Design the propeller that turns anticlockwise, seen from above, on a heavy-lift quadcopter. It may be 254 mm across and no more. It has to give 32 N at 13,000 rpm from 0.58 N m, and flight speed and motor together call for a pitch of 114 mm.

It stands on a flat motor face 17 mm across. A 5 mm shaft rises 16 mm above that face and ends in an M5 thread; the lock nut is 6.2 mm high and must engage fully. Friction under the nut is the only drive.

Expect dust, grass tips and the odd strike. Crews treat propellers as consumables, so the price matters. Each aircraft takes two of this hand, 20,000 a year before spares.

Two blades would give about 24 N at a thrust coefficient of 0.10, so I take three. Injection moulding makes the twisted blades cheaply, and PA6 with 30% glass is stiff and tough in a strike.

From a radius of about 62 mm outward the twist follows the 114 mm pitch. The widest chord is 24.5 mm. Blades thin from about 3.5 mm at the hub to 0.9 mm at the tip, and the edges stay 0.7 mm thick so that they fill.

A blade carries 10.7 N at about 89 mm radius. Where it leaves the hub, at 8.5 mm radius, that is some 860 N mm on a section 12.6 × 3.5 mm, or about 57 MPa taken as an ellipse. Centrifugal pull, some 460 N on 33 mm², adds 14 MPa.

A sharp corner between blade and hub would about double the 71 MPa, to some 140 MPa, and damp PA6-GF30 breaks at about 110 MPa. So each blade has a fillet of 2 mm radius at the hub, above and below; the factor falls to about 1.3 and the peak to some 92 MPa. The model sinks the fillet's arc 0.08 mm into the blade and some 0.2 mm into the hub, and ends it some 0.4 mm short of the blade's edges. The mould maker polishes away the slight edges that this leaves on blade and hub, and rounds those last corners to match.

The hub is 17 mm across to use the whole seat, and 9 mm high, which leaves 7 mm of shaft for the nut. Six tapered pockets from below core it out, so it doesn't sink.

The model, in CadQuery:

```python
"""Propeller CCW."""

import math
import cadquery as cq

HUB_D, HUB_H, HUB_PARTING, HUB_BORE, BLADES, EDGE_T = 17, 9, 2, 5.1, 3, 0.7
HUB_POCKET_D, HUB_POCKET_AT, HUB_POCKET_H = 3, 5.6, 6.5  # coring
BLADE = [(5, 5.2, 5.6, -5.2, 2.9, 3.6), (14, 8.2, 6.4, -7.8, 1.8, 3.3), (22, 10.5, 7.2, -10.2, 0.6, 2.9), (30, 11.6, 7.6, -11.3, -0.1, 2.6),
         (40, 12, 7.5, -11.2, -0.4, 2.4), (50, 11.9, 6.9, -10.3, -0.3, 2.2), (62, 11.5, 5.9, -9, -0.1, 2), (76, 10.8, 4.8, -7.2, 0.5, 1.8),
         (90, 9.8, 4, -5.6, 0.9, 1.6), (104, 8.6, 3.4, -3.9, 1.2, 1.4), (115, 7.6, 3, -2.6, 1.4, 1.25), (121, 7, 2.8, -1.9, 1.5, 1.15),
         (124.5, 6, 2.7, -1.4, 1.6, 1.05), (127, 2.6, 2.2, -0.9, 1.7, 0.9)]
CAMBER = 0.035
FILLET, FILLET_SINK = 2, 0.08  # between blade and hub; the arc is sunk a little, so that the solids join
FILLET_AT = (-5.2, -3.9, -2.6, -1.3, 0, 1.3, 2.6, 3.6, 4.5, 5.2)  # across the blade, closer where its nose curves
SIDES = (1, -1)


def blade_line(row, f, side=0):
    """The point at the fraction f of a row's chord, from the leading edge: on the camber line, or on the upper (1) or lower (-1) face."""
    r, lead, lead_z, trail, trail_z, thick = row
    hump = 4 * f ** 0.66 * (1 - f ** 0.66)
    z = lead_z + (trail_z - lead_z) * f + CAMBER * (lead - trail) * 4 * f * (1 - f)
    return cq.Vector(r, lead + (trail - lead) * f, z + side * (EDGE_T + (thick - EDGE_T) * hump) / 2)


def blade_section(row):
    steps = (0, 0.06, 0.18, 0.35, 0.55, 0.78, 1)
    upper, lower = ([blade_line(row, f, side) for f in steps] for side in SIDES)
    return cq.Wire.assembleEdges([
        cq.Edge.makeSpline(upper, parameters=steps),
        cq.Edge.makeLine(upper[-1], lower[-1]),
        cq.Edge.makeSpline(lower, parameters=steps),
        cq.Edge.makeLine(lower[0], upper[0]),
    ])


def blade_height(x, y, side):
    """The height of the blade's upper (1) or lower (-1) face between its first two rows."""
    first, second = BLADE[:2]
    row = [a + (b - a) * (x - first[0]) / (second[0] - first[0]) for a, b in zip(first, second)]
    return blade_line(row, (row[1] - y) / (row[1] - row[3]), side).z


def fillet_sections(side):
    """Sections of the fillet between the hub and the blade's upper (1) or lower (-1) face."""
    sections = []
    for y in FILLET_AT:
        wall = math.sqrt((HUB_D / 2) ** 2 - y ** 2)
        near, far = [blade_height(x, y, side) - side * FILLET_SINK for x in (wall + 0.3, wall + 2.4)]
        start, corner, end = cq.Vector(wall - 0.3, near + side * 1.9), cq.Vector(wall + 0.3, near), cq.Vector(wall + 2.4, far)
        back, on = (start - corner).normalized(), (end - corner).normalized()
        half = back.getAngle(on) / 2
        arc_start = corner + back * (FILLET / math.tan(half))
        arc_mid = corner + (back + on).normalized() * (FILLET / math.sin(half) - FILLET)
        arc_end = corner + on * (FILLET / math.tan(half))
        section = (
            cq.Workplane("XZ", origin=(0, y, 0))
            .moveTo(start.x, start.y)
            .lineTo(arc_start.x, arc_start.y)
            .threePointArc((arc_mid.x, arc_mid.y), (arc_end.x, arc_end.y))
            .lineTo(end.x, end.y)
            .lineTo(wall - 1, near - side * 0.2)
            .close()
        )
        sections.append(section.val())
    return sections


blade = cq.Workplane(obj=cq.Solid.makeLoft([blade_section(row) for row in BLADE]))
for side in SIDES:
    blade = blade.union(cq.Workplane(obj=cq.Solid.makeLoft(fillet_sections(side), True)))

prop = (
    cq.Workplane("XZ")
    .polyline([(0, 0), (HUB_D / 2 - 0.04, 0), (HUB_D / 2, HUB_PARTING), (HUB_D / 2 - 0.08, HUB_H), (0, HUB_H)])
    .close()
    .revolve(360, (0, 0, 0), (0, 1, 0))
)
for k in range(BLADES):
    prop = prop.union(blade.rotate((0, 0, 0), (0, 0, 1), k * 360 / BLADES))

prop = prop.cut(cq.Workplane("XY").circle(HUB_BORE / 2).extrude(HUB_H))
pocket = cq.Solid.makeCone(HUB_POCKET_D / 2, HUB_POCKET_D / 2 - 0.15, HUB_POCKET_H)
prop = prop.cut(
    cq.Workplane("XY")
    .polarArray(HUB_POCKET_AT, 0, 360, 2 * BLADES)
    .eachpoint(lambda loc: pocket.moved(loc))
)

result = prop
```
